Please design the carriage wall that carries the drive of a vertical axis. Datum: its middle, seen from outside, with the front to the left.

- It closes a box 156 mm wide and 260 mm tall. The side walls' edges are centred 72 mm to either side, with M5 threads at 0, 50 and 100 mm up and down. The front wall has two 6 mm pins, 115 mm up and down, standing out 6 mm.
- The gearbox adapter, of aluminium, has a pilot 49.9 mm in diameter and 3 mm high, 7 mm to the rear and 70 mm up. It must slide 1.5 mm sideways to set the gear mesh, yet pass 1.4 kN up or down. Its four M5 screws stand on 48 × 102 mm round that axis.
- Inside, at top and bottom, sits an end plate 20 mm thick and 131.2 mm wide, with M4 threads 59 mm to either side and 118 mm from the middle. Buffers strike it towards the middle with about 6 kN.

Yearly need: 300.

Two forces along the beam decide this plate: the drive's thrust and the buffers' blow. Neither should rest on screws.

The pilot bore is oblong, 50 mm wide and 51.5 mm long. The adapter slides along it, while the flanks take the thrust. About 2 mm of height bears between the chamfers. In mid-slide the round pilot meets a straight flank, and by Hertz (700 N per mm, radius 25 mm, aluminium on aluminium) they touch over a strip only 1.5 mm wide: 1400 / (1.5 × 2) = 470 MPa. That is above the 276 MPa yield of 6061-T6, but well below the 3 × 276 = 830 MPa or so at which such a backed-up contact is crushed. So the flank may bed in by up to 0.01 mm at peak thrust, and then holds.

Each end plate sits in a pocket 2 mm deep whose shoulder stops it. At the lower end, where two spare threads cut into it, about 113 mm of that shoulder bears, so 6 kN gives 6000 / 226 = 27 MPa. Drilled corners let the end plate's square edges seat.

The upper pin fits a round hole and locates the plate. The lower fits a slot 7 mm long, which only stops rotation, so the pins' spacing needs no tight tolerance.

I mill it from 6061-T6, 12 mm thick, in one set-up for the bore, pockets and pin holes, so their positions agree, then anodise. It also has spare M5 threads and a notch 14 mm wide at each end.

The model, in CadQuery:

```python
"""Motor plate. Its inner face lies on z = 0; y runs along the beam."""

import cadquery as cq

CLEAR = {3: 3.4, 4: 4.5, 5: 5.5, 6: 6.6, 8: 9}
SINK = {3: 6, 4: 8, 5: 9.5, 6: 11, 8: 14}
EDGE, REAM_LEAD = 0.5, 0.3  # chamfer on outlines and lead-ins, and on reamed holes
DOWEL_D = 6
CORNER = 5  # chamfer on the plate's corners
MODULE = 1.5
PINION_TEETH = 26
PITCH_R = MODULE * PINION_TEETH / 2
RACK_H = 17
RACK_BACK = 42
CARRIAGE_L = 260
CARRIAGE_W = 156
PLATE_T = 12
INNER_Y = CARRIAGE_W / 2 - PLATE_T
ROW_PITCH, ROW_COUNT, ROW_SINK = 50, 5, 5.5
ROW_DOWEL_Z, ROW_DOWEL_DEEP = 115, 7
DOWEL_SLOT_W, DOWEL_SLOT_L = DOWEL_D + 0.05, DOWEL_D + 1  # the upper dowel locates the motor plate, the lower one clocks it in a slot
SPARE_Y, SPARE_Z, SPARE_OUTER_Y = 30, (0, -50, -110), 57
SPARE_SINGLES = (40, -100), (-40, 50), (-40, 100)
END_SCREW_Y, END_SCREW_Z, END_SINK = 59, 118, 4.4
NOTCH_Y, NOTCH_W, NOTCH_DEEP, NOTCH_R = 46, 14, 15, 3.2
END_T = 20
END_R = 3.2
END_STEP, END_RELIEF = 2, 6  # the end plates are let into the motor plate, whose shoulders take the buffers' blow
DRIVE_Y, DRIVE_UP = RACK_BACK - RACK_H + MODULE - PITCH_R, 70
ADAPTER_GRID = (48, 102)
PILOT_D = 50
MESH_SET = 1.5  # the adapter slides this far across the rack to set the backlash


def grid(du, dv, u=0, v=0):
    return [(u + i * du / 2, v + j * dv / 2) for i, j in ((-1, -1), (1, -1), (1, 1), (-1, 1))]


def both(*values):
    return sorted(side * v for v in values for side in (-1, 1))


ROW_Y = INNER_Y + PLATE_T / 2
END_RELIEFS = grid(2 * INNER_Y - END_RELIEF / 2, CARRIAGE_L - 2 * END_T + END_RELIEF / 2)  # clear the end plates' corners
SPARE_POINTS = [*[(u, v) for u in both(SPARE_Y) for v in SPARE_Z], *[(u, 0) for u in both(SPARE_OUTER_Y)], *SPARE_SINGLES]
DOWEL_AT = (-ROW_Y, ROW_DOWEL_Z)
DOWEL_SLOT_AT = (-ROW_Y, -ROW_DOWEL_Z)
REAM_D = DOWEL_D + 0.02

notches = (
    cq.Workplane("XY")
    .pushPoints([(NOTCH_Y, v) for v in both(CARRIAGE_L / 2)])
    .rect(NOTCH_W, 2 * NOTCH_DEEP)
    .extrude(PLATE_T)
    .edges("|Z")
    .fillet(NOTCH_R)
)
end_seats = (
    cq.Workplane("XY")
    .pushPoints([(0, v) for v in both(CARRIAGE_L / 2)])
    .rect(2 * INNER_Y, 2 * END_T)
    .extrude(END_STEP)
    .edges("|Z")
    .fillet(END_R)
)

# a plate on z = 0 with both rims chamfered
cover = (
    cq.Workplane("XY")
    .box(CARRIAGE_W, CARRIAGE_L, PLATE_T, centered=(True, True, False))
    .edges("|Z")
    .chamfer(CORNER)
    .faces("|Z")
    .edges()
    .chamfer(EDGE)
    .cut(notches)
)

# the flanks of this bore take the thrust from the adapter's pilot
cover = (
    cover.pushPoints([(DRIVE_Y, DRIVE_UP)])
    .slot2D(MESH_SET + PILOT_D, PILOT_D)
    .cutBlind(PLATE_T)
    .faces(">Z")
    .wires(cq.selectors.NearestToPointSelector((DRIVE_Y, DRIVE_UP, PLATE_T)))
    .edges()
    .chamfer(EDGE)
)

cover = cover.cut(end_seats).pushPoints(END_RELIEFS).circle(END_RELIEF / 2).cutBlind(END_STEP)

# the dowel's slot and its lead-in
cover = (
    cover.pushPoints([DOWEL_SLOT_AT])
    .slot2D(DOWEL_SLOT_L, DOWEL_SLOT_W, 90)
    .cutBlind(ROW_DOWEL_DEEP)
    .pushPoints([DOWEL_SLOT_AT])
    .slot2D(DOWEL_SLOT_L + 2 * REAM_LEAD, DOWEL_SLOT_W + 2 * REAM_LEAD, 90)
    .cutBlind(REAM_LEAD, taper=45)
)

# the reamed dowel hole, its pilot and its lead-in
cover = (
    cover.pushPoints([DOWEL_AT])
    .circle(REAM_D / 2)
    .cutBlind(ROW_DOWEL_DEEP)
    .pushPoints([DOWEL_AT])
    .circle((REAM_D - 0.2) / 2)
    .cutBlind(ROW_DOWEL_DEEP + 1)
    .pushPoints([DOWEL_AT])
    .circle(REAM_D / 2 + REAM_LEAD)
    .cutBlind(REAM_LEAD, taper=45)
)

# row screws, end screws and M5 threads, from the outer face
result = (
    cover.faces(">Z")
    .workplane(origin=(0, 0, 0))
    .rarray(2 * ROW_Y, ROW_PITCH, 2, ROW_COUNT)
    .cboreHole(CLEAR[5], SINK[5], ROW_SINK)
    .rarray(2 * END_SCREW_Y, 2 * END_SCREW_Z, 2, 2)
    .cboreHole(CLEAR[4], SINK[4], END_SINK)
    .pushPoints(grid(*ADAPTER_GRID, DRIVE_Y, DRIVE_UP) + SPARE_POINTS)
    .hole(5)
)
```
